- Lower deck of a spraying drone; a second deck lies 50 mm above.
- Datum: rotor centre; x left, y aft, mm.
- Arm clamps, M5: 64 × 54 patterns centred (±110.3,−206.8) and (±183.3,−37.9), long sides 38° forward and 58° aft of x.
- Legs, M5: (±171,−258), (±119,259). Pillars, M5: (±104,244), (±80,280), (±30,280).
- Walls, 4.2 screws: (±161,−186), (±186,−98), (±158,48), (±147.5,89), (±126.5,171), (±116,212), (±66,267).
- Tank and battery guide passes through; it needs the half outline (115,−51.5), (138.5,−24.4), (138.5,60.6), (93,108.5), (93,230), (84,239).
- Board standoffs, 4.2: (±26,−65), (±26,−113), (±40,−265), (±40,−325).
- Pump bracket, M4 press nuts: (±46,−103).
- Passages: tank socket 38 (0,−160); hose grommets 20 (±47,−169); driver 12 (19,254), (−1,254); cables (0,−222); hoses (±138,−126).
- Load: 132 N m per rear arm.
- Pesticide, washing. 6,000 a year.

The arms bend the pair of decks, so this plate works mainly in its own plane. With 53 mm between the decks' middles, 132 N m becomes 2.5 kN of push or pull.

I use 3 mm 6061-T6. Beside the tank's opening the plate narrows to a strip about 25 mm wide. Even if it carried the whole force alone, it would see 2,500 / (25 × 3) = 33 MPa, against a yield of 276.

All features are holes in one flat sheet, so at 6,000 a year a die pierces and blanks them together and keeps the patterns true to each other. The outline follows the clamps, legs and pillars, about 466 by 634 mm, with 6 mm corners.

A 60 × 26 mm window passes the cables, and two 54 × 18 mm slots, turned along the rear arms, pass the hoses. The cut edges are broken on a router, because leads and hands touch them, and the plate is powder-coated against pesticide.

CAD program (FreeCAD, mm):

```python
"""Bottom plate."""

import math
import FreeCAD as App
import Part
from FreeCAD import Vector

WHEELBASE = 1560
ROTOR_XY = WHEELBASE / 2 / math.sqrt(2)
ARM_Z = 250
FRONT_SWEEP, REAR_SWEEP = 38, 58  # from the x axis
FRONT_ROOT, REAR_ROOT = 600, 735  # from the rotor axis to the tube's inner end
MOTOR_LEAN = 2
ARMS = [("front right", 180 + FRONT_SWEEP, FRONT_ROOT, MOTOR_LEAN, 1, 79),
        ("front left", -FRONT_SWEEP, FRONT_ROOT, -MOTOR_LEAN, -1, 62),
        ("rear left", REAR_SWEEP, REAR_ROOT, MOTOR_LEAN, 1, 94),
        ("rear right", 180 - REAR_SWEEP, REAR_ROOT, -MOTOR_LEAN, -1, 86)]
TANK_PLAN = [(0, -47), (112, -45), (132, -22), (132, 58), (68, 125), (0, 127)]  # the half of what hangs through the frame
VALVE_Y = -160
PLATE = 3
CLAMP_BOLTS = [(x, y) for x in (8, 72) for y in (27, -27)]
PILLARS_AT = [(104, 244), (80, 280), (30, 280)]
WAIST = [(164, -208), (199, -86), (235, -23), (178, 15), (166, 54)]
LOW_PLAN = [(60, -342), (104, -272), (128, -256), (156, -280), (191, -266), (172, -214), *WAIST[1:], (121, 228), (140, 258), (108, 292)]
BAY = [(90, 131), (90, 229), (83, 236)]  # the battery's opening
WALLS = {"side": ((161, -186), (186, -98)), "tail": ((158, 48), (116, 212)), "rear": ((66, 267), (-66, 267))}  # end screws
POWER_AT, POWER_HOLES = (0, -99), [(x, y) for x in (26, -26) for y in (34, -14)]
SPRAY_AT, SPRAY_HOLES = (0, -295), [(x, y) for x in (40, -40) for y in (30, -30)]
LEG_BOLT = {"front": (171, -258), "rear": (119, 259)}
PLUG_Y = 254
DOCK_TERMINALS = {"VBAT": (19, 270), "GND": (-1, 258)}


def polar(r, angle):
    return r * math.cos(math.radians(angle)), r * math.sin(math.radians(angle))


def corners(x, y):
    return [(x, y), (-x, y), (-x, -y), (x, -y)]


def both_sides(points):
    """The points and their mirror images across x = 0, in order round an outline."""
    return [*points, *[(-p[0], *p[1:]) for p in reversed(points) if p[0]]]


def inset(points, by):
    """A polygon with every side moved inward."""
    ring = [Vector(*p) for p in points]
    turn = math.copysign(1, sum(a.cross(b).z for a, b in zip(ring, ring[1:] + ring[:1])))
    normals = [Vector(0, 0, turn).cross(b - a).normalize() for a, b in zip(ring, ring[1:] + ring[:1])]
    return [tuple(p + (m + n) * (by / (1 + m.dot(n))))[:2] for p, m, n in zip(ring, normals[-1:] + normals, normals)]


def outline(points, r):
    """A closed face through the points, with corners of radius r."""
    ring = [Vector(*p) for p in points]
    arcs = []
    for before, p, after in zip(ring[-1:] + ring, ring, ring[1:] + ring[:1]):
        u, v = (before - p).normalize(), (after - p).normalize()
        half = u.getAngle(v) / 2
        reach = r / math.tan(half)
        middle = p + (u + v).normalize() * (r / math.sin(half) - r)
        arcs.append((p + u * reach, middle, p + v * reach))
    edges = []
    for arc, following in zip(arcs, arcs[1:] + arcs[:1]):
        edges.append(Part.Arc(*arc).toShape())
        edges.append(Part.LineSegment(arc[2], following[0]).toShape())
    return Part.Face(Part.Wire(edges))


def mirrored(points):
    return [*points, *[(-p[0], *p[1:]) for p in points]]


def shifted(points, by):
    return [(x + by[0], y + by[1]) for x, y in points]


def spot(place, *point):
    """A point of a placed frame, in the product's frame."""
    return [round(v, 3) for v in place.multVec(Vector(*point))]


def blank(points, r, t, holes=(), windows=()):
    """A flat blank of thickness t: its outline, holes as (d, places), and windows."""
    cutters = [Part.makeCylinder(d / 2, t, Vector(*p)) for d, places in holes for p in places]
    cutters += [window.extrude(Vector(0, 0, t)) for window in windows]
    return outline(points, r).extrude(Vector(0, 0, t)).cut(cutters)


def window(w, l, at, r=4, angle=0):
    return outline(corners(w / 2, l / 2), r).rotated(Vector(0, 0, 0), Vector(0, 0, 1), angle).translated(Vector(*at))


def arm_place(arm):
    """x outward along the arm, origin where it meets the rotor axis."""
    x, y = polar(1, arm[1])
    return App.Placement(Vector(math.copysign(ROTOR_XY, x), math.copysign(ROTOR_XY, y), ARM_Z),
                         App.Rotation(Vector(0, 0, 1), arm[1]))


CLINCH = {3: (6.3, 1.5, 4.2), 4: (7.9, 2, 5.4)}  # body, its height, shank


def clamp_place(arm):
    return arm_place(arm) * App.Placement(Vector(-arm[2], 0, 0), App.Rotation())


def wall_screws(which):
    (ax, ay), (bx, by) = WALLS[which]
    return [(ax + (bx - ax) * f, ay + (by - ay) * f) for f in ((0, 0.25, 0.75, 1) if which == "tail" else (0, 1))]


ARM_BOLTS = [tuple(spot(clamp_place(arm), *at, 0)[:2]) for arm in ARMS for at in CLAMP_BOLTS]
LEG_BOLTS, PILLARS = mirrored(list(LEG_BOLT.values())), mirrored(PILLARS_AT)
TAIL_SCREWS = wall_screws("tail")
PLAIN_WALL_SCREWS = [*mirrored(wall_screws("side")), *wall_screws("rear")]
PUMP_BRACKET_SCREWS, HOSE_HOLES = mirrored([(46, -103)]), mirrored([(47, -169)])
STANDOFFS = [*shifted(POWER_HOLES, POWER_AT), *shifted(SPRAY_HOLES, SPRAY_AT)]
WELL = inset(both_sides(TANK_PLAN[1:-1]), -3.5)
BAY_PLAN = both_sides(BAY)
OPENING = both_sides([*inset(WELL, -3)[:3], (BAY[0][0] + 3, 108.5), *inset(BAY_PLAN, -3)[1:3]])


def plate_blank(plan, t, holes, windows):
    shared = [(5.5, ARM_BOLTS + PILLARS), (4.5, PLAIN_WALL_SCREWS + mirrored(TAIL_SCREWS))]
    return blank(both_sides(plan), 6, t, shared + holes, [outline(OPENING, 4), *windows])


def bottom_plate(t):
    holes = [(5.5, LEG_BOLTS), (4.2, STANDOFFS), (CLINCH[4][2], PUMP_BRACKET_SCREWS), (38, [(0, VALVE_Y)]), (20, HOSE_HOLES), (12, [(x, PLUG_Y) for x, _ in DOCK_TERMINALS.values()])]
    return plate_blank(LOW_PLAN, t, holes, [window(60, 26, (0, -222), 10), *[window(54, 18, (138 * s, -126), 8, REAR_SWEEP * s) for s in (1, -1)]])


result = bottom_plate(PLATE)
Part.show(result)
```
